We need a dry housing for the camera on a dredging robot that works 30 m down, so 0.3 MPa outside. Dimensions run back from its front face.

A glass disc, 68 mm across and 8 mm thick, sits between two 2 mm rubber rings of 60 mm bore, each to be squeezed by 0.4 mm. A flat clamping ring of 90 mm diameter lands on the front face with six M4 screws on a 77 mm circle. The camera's board is 58 mm across, with two M3 screws on a 48 mm circle; its lens stands 14 mm forward of the board's back, and a 12 x 6 mm plug 8 mm behind it. The cable leaves at the rear through an M12 x 1.5 gland. A bracket 86 mm wide inside holds the housing by one M6 screw on each side, about which it tilts. Sixty a year.

With 60 a year and round contents, I turn the housing from 6061 bar. It is 86 mm across, to fill the bracket, and 105 mm long.

The front pocket is 69 mm wide and 11.2 mm deep: the glass plus two rings at 1.6 mm each. The clamping ring thus lands metal to metal, and the squeeze doesn't depend on the fitter. Behind it a 60 mm bore takes the board, which rests on a shoulder at 26 mm. That puts the lens's front at 12 mm, just behind the rubber.

From there on the bore is only 26 mm, enough for plug and cable. The 30 mm wall that remains holds the M6 side threads blind, so they can't leak. They sit at 58 mm, near the middle, so the housing tilts easily. The rear wall is 12 mm thick and tapped for the gland. All other threads are blind too, so the glass rings and the gland are the only seals.

The part in FreeCAD (millimetres):

```python
"""Camera body."""

import math
import FreeCAD as App
import Part
from FreeCAD import Vector

SIDES = (-1, 1)  # left, right
PITCH = {3: 0.5, 4: 0.7, 5: 0.8, 6: 1, 8: 1.25, 10: 1.5, 12: 1.75, 16: 2, 20: 2.5}  # ISO 261 coarse
LEAD = 0.5  # lead-in chamfer
POD_D, POD_L, POD_PIVOT, POD_END = 86, 105, 58, 12
GLASS_D = 68
GLASS_T = 8
BEZEL_PCD = 77
POD_GASKET_T, POD_SQUEEZE, POD_BORE, POD_SHOULDER, POD_ROOM = 2, 0.4, 60, 26, 26
GLASS_POCKET = GLASS_T + 2 * (POD_GASKET_T - POD_SQUEEZE)
POD_BOARD_PCD = 48
ABOVE = 1  # hole cutters start this far above the surface


def polar(r, degrees):
    return r * math.cos(math.radians(degrees)), r * math.sin(math.radians(degrees))


def ring(d, count, start=0.0, z=0.0):
    """Places on a bolt circle."""
    return [App.Placement(Vector(*polar(d / 2, start + 360 * k / count), z), App.Rotation())
            for k in range(count)]


def facing(origin, way):
    """A place whose z points along way."""
    return App.Placement(origin, App.Rotation(Vector(0, 0, 1), way))


def half_section(*corners):
    """The section of a round piece through corners (diameter, z), to be revolved about z."""
    points = [Vector(d / 2, 0, z) for d, z in corners]
    return Part.Face(Part.makePolygon(points + points[:1]))


def revolve(section):
    return section.revolve(Vector(0, 0, 0), Vector(0, 0, 1), 360)


def tap_drill(size):
    return round(size - PITCH[size], 1)


def tap(shape, places, size, depth):
    """Blind metric threads, drilled three pitches deeper."""
    d = tap_drill(size)
    deep = depth + 3 * PITCH[size]
    hole = revolve(half_section((0, ABOVE), (size, ABOVE), (size, -depth), (d, -depth),
                                (d, -deep), (0, -deep - 0.3 * d)))  # ends in the drill's point
    for p in places:
        shape = shape.cut(hole.transformed(p.toMatrix()))
    return shape


POD_SIDES = [facing(Vector(s * POD_D / 2, 0, -POD_PIVOT), Vector(s, 0, 0)) for s in SIDES]

body = revolve(half_section(
    (12, -POD_L), (POD_D - 6, -POD_L), (POD_D, 3 - POD_L), (POD_D, -LEAD), (POD_D - 1, 0),
    (GLASS_D + 2, 0), (GLASS_D + 1, -LEAD), (GLASS_D + 1, -GLASS_POCKET),
    (POD_BORE, -GLASS_POCKET), (POD_BORE, -POD_SHOULDER), (POD_ROOM, -POD_SHOULDER),
    (POD_ROOM, POD_END - POD_L), (12, POD_END - POD_L)))  # tapped M12 x 1.5 behind
body = tap(body, ring(BEZEL_PCD, 6), 4, 9)
body = tap(body, ring(POD_BOARD_PCD, 2, 90, -POD_SHOULDER), 3, 7)
body = tap(body, POD_SIDES, 6, 15)

result = body
Part.show(result)
```
